We need the seal between chassis and cover of a garden robot that is left in the rain and hosed down (IP45). 10,000 a year, one in each.

The joint follows the chassis rim. Its +x half, front to rear, as x, y, corner radius in mm: (42, -116, 30), (103, -100, 6), (105, -68, 6), (68, -64, 10), (71, 30, 12), (117.5, 59, 10), (115, 198, 11), (0, 204, 900). The other half mirrors it.

A groove runs from 1.8 to 5 mm inside that line, 5 mm deep at its outer wall. The cover's edge, 2.5 mm wide, enters the groove and stops 3 mm above its floor. Only six screws pull the cover down, at (±85, -78.6), (±90, 72) and (±48, 184.5). The cover is thin plastic and comes off for service.

The screws stand up to 170 mm apart on a thin cover, so the seal must give way under little force. Solid rubber squeezed this far would bow the cover between them. I use closed-cell EPDM sponge, which stands weather and takes up hardly any water.

The free height is 4.4 mm. Closed to 3 mm, that is a squeeze of 1.4 / 4.4 = 32%, enough to follow a rim that is not quite flat. The section is 3 mm wide, so it drops into the 3.2 mm groove without being forced and still lies under the whole of the cover's edge.

It is moulded as one endless loop in the shape of the rim, so there is no joint to leak and the tight corners are not stretched. Cutting it from sheet would waste nearly everything inside the loop. The section is a plain rectangle, so either face can go down.

The part in build123d (millimetres):

```python
"""Main gasket, uncompressed; z = 0 is the lawn, 152 mm below the groove's floor."""

import math
from build123d import *

GROOVE_Z = 152
RIM = [(42, -116, 30), (103, -100, 6), (105, -68, 6), (68, -64, 10), (71, 30, 12), (117.5, 59, 10), (115, 198, 11), (0, 204, 900)]
GROOVE_OUT, GROOVE_IN = 1.8, 5  # the gasket's groove, measured in from the rim
GASKET_H = 4.4


def both(half):
    """The whole outline, counter-clockwise, from its +x half."""
    return [*half, *((-x, y, r) for x, y, r in reversed(half) if x)]


def corners(outline, inset):
    """Each corner of an outline that is drawn in by inset: its tip, its radius, and the start, middle and end of its arc."""
    for before, (x, y, radius), after in zip([outline[-1], *outline], outline, [*outline[1:], outline[0]]):
        into = Vector(x - before[0], y - before[1]).normalized()
        out = Vector(after[0] - x, after[1] - y).normalized()
        turn = math.atan2(into.cross(out).Z, into.dot(out))
        side = math.copysign(1, turn)
        inward = Vector(-(into + out).Y, (into + out).X).normalized()
        tip = Vector(x, y) + inward * (inset / math.cos(turn / 2))
        radius = max(radius - side * inset, 0.8) if radius else 0
        leg = radius * math.tan(abs(turn) / 2)
        yield tip, radius, (tip - into * leg, tip + inward * (side * radius * (1 / math.cos(turn / 2) - 1)), tip + out * leg)


def sketch(outline, z=0, inset=0, on=Plane.XY):
    """The face inside an outline with rounded corners, drawn in by inset, at height z over a plane."""
    rounded, edges = list(corners(outline, inset)), []
    for (_, radius, arc), (_, _, following) in zip(rounded, [*rounded[1:], rounded[0]]):
        edges += [Edge.make_three_point_arc(*arc)] if radius else []
        edges.append(Edge.make_line(arc[2], following[0]))
    return Face(Wire(edges)).moved(on.location * Pos(0, 0, z))


with BuildPart() as gasket:  # the cover's edge squeezes it to 3 mm
    extrude(sketch(both(RIM), GROOVE_Z, GROOVE_OUT + 0.15), amount=GASKET_H)
    extrude(sketch(both(RIM), GROOVE_Z, GROOVE_IN - 0.02), amount=GASKET_H, mode=Mode.SUBTRACT)

result = gasket.part
```
